Three small servo drives stick out behind a robot's elbow and need a gas-tight enclosure. Volume: 150 robots a year, one enclosure each.

Datum: the housing's rear face and the axis of an 80 mm hose tube that stands out of it. The tube ends 250 mm behind the face and must pass through the enclosure to the open. A rubber gland ring, 76 × 100 × 10, is to seal it.

The drives are 60 mm square, centred 90 mm from the tube axis, one above and the others 120° to each side. They reach 208 mm back. Their cables come out of the housing beside them and plug in from the front, into sockets that stand 12 mm out from each drive's side: sideways on the upper drive, upward on the lower two.

The drives hang on a 10 mm plate that lies on the face, inside the enclosure. It is 225 mm wide and reaches from 80.5 mm below the tube axis to 128.5 mm above. Its sides are upright to 52 mm above that axis, then slope in to a top 40 mm wide.

Nine M6 holes are tapped in the face, at (±129, −50), (±129, 5), (±129, 60), (±70, 114) and (0, 145) mm from the tube axis, up being positive. The face reaches about 10 mm beyond the holes at the sides and the top, and down to 90 mm below the tube axis. A gasket squeezed to 1.2 mm goes between.

Purge air inside is at up to 5 kPa; paint and thinner are outside. The enclosure rides on the arm, so keep it light.

This is a deep cup with one precise hole in its floor. Cast in A356 it is a single light piece with no seams to leak, and sand moulds suit 150 a year.

The outline wraps the triangle of drives, narrow at the top and wide below, and clears their plate by 2 mm all round. The side wall grows from 5.5 mm at the flange to 6 mm at the closed end, and the floor is 5 mm. The sides taper by 4.5 mm toward the closed end, which lets the pattern leave the sand. The cup is 232 mm deep outside and leaves about 20 mm free behind the drives, whose cables stay beside them.

The gland ring needs more depth than a 5 mm floor offers, so a round boss adds 12 mm there. It is bored 100 mm by 10 deep for the ring, then 86 mm through, clear of the tube. The tube's end stands about 5 mm out of the boss.

A 10 mm flange takes the nine screws. Along its lower edge the two nearest are 258 mm apart, so that is where to look first in the leak test.

CAD program (CadQuery, mm):

```python
"""Motor box. X runs forward, from the closed end to the housing, and Z up.
The housing's rear face lies at X = 20, and the hose tube's axis at Y = 0, Z = 240."""

from math import radians, tan
import cadquery as cq

ELBOW_RISE = 240
DRAFT = 1.5
LEAD_IN = 0.5  # chamfer at each seat and shoulder
GASKET_GAP = 1.2
CLEARANCE = 6.6  # ISO 273, for M6

HOUSING_REAR = 20
HOSE_TUBE_D = 80
BOX_FOOT_RIM = [(94, 178), (94, 292), (20, 350), (-20, 350), (-94, 292), (-94, 178)]  # corner centres, in Y and Z
FOOT_R = 26
FLANGE_RIM = [(104, 184), (104, 312), (0, 362), (-104, 312), (-104, 184), (0, 181.5)]
FLANGE_R = 34
FLANGE = 10  # thickness under the screw heads
SCREWS = [(y, z) for y in (-129, 129) for z in (190, 245, 300)] + [(-70, 354), (0, 385), (70, 354)]
BOX_LENGTH, BOX_BOSS = 232, 12
EDGE, WALL = 10, 5
HOSE_SEAL = (76, 100, 10)
COVER = HOUSING_REAR - GASKET_GAP
BOX_END = COVER - BOX_LENGTH - BOX_BOSS


def stack(centres, *layers):
    """A solid through rounded outlines at (height, corner radius) behind the cover's seam."""
    wires = [
        cq.Wire.makePolygon([(COVER - h, y, z) for y, z in centres], close=True).offset2D(r)[0]
        for h, r in layers
    ]
    return cq.Workplane(obj=cq.Solid.makeLoft(wires, True))


# a flange on the seam, and a crown that rises from it
flange = (
    stack(FLANGE_RIM, (0, FLANGE_R), (FLANGE, FLANGE_R - FLANGE * tan(radians(DRAFT))))
    .faces("<X").edges().fillet(2)
)
crown = (
    stack(BOX_FOOT_RIM, (FLANGE - 1, FOOT_R), (BOX_LENGTH, FOOT_R - 4.5))
    .faces("<X").edges().fillet(EDGE)
)
end_boss = (
    cq.Workplane("YZ", origin=(BOX_END + BOX_BOSS + 2, 0, ELBOW_RISE))
    .circle(60)
    .extrude(-(BOX_BOSS + 2), taper=DRAFT)
    .faces("<X").edges().fillet(3)
)

room = (
    stack(
        BOX_FOOT_RIM,
        (0, FOOT_R - WALL),
        (GASKET_GAP + FLANGE, FOOT_R - WALL - 0.5),
        (BOX_LENGTH - WALL, FOOT_R - 4.5 - WALL - 1),
    )
    .faces("<X").edges().fillet(EDGE - WALL)
)

screw_holes = (
    cq.Workplane("YZ", origin=(COVER, 0, 0))
    .pushPoints(SCREWS)
    .circle(CLEARANCE / 2)
    .extrude(-FLANGE)
)

# the seal's seat, and the hose tube's way through the end wall
hose_bore = (
    cq.Workplane("YZ", origin=(BOX_END, 0, ELBOW_RISE))
    .circle(HOSE_SEAL[1] / 2)
    .extrude(HOSE_SEAL[2])
    .circle((HOSE_TUBE_D + 6) / 2)
    .extrude(HOSE_SEAL[2] + 9)
)

result = (
    flange.union(crown)
    .union(end_boss)
    .cut(room)
    .cut(screw_holes)
    .cut(hose_bore)
    .faces("<X").edges(cq.selectors.RadiusNthSelector(0)).chamfer(LEAD_IN)
)
```
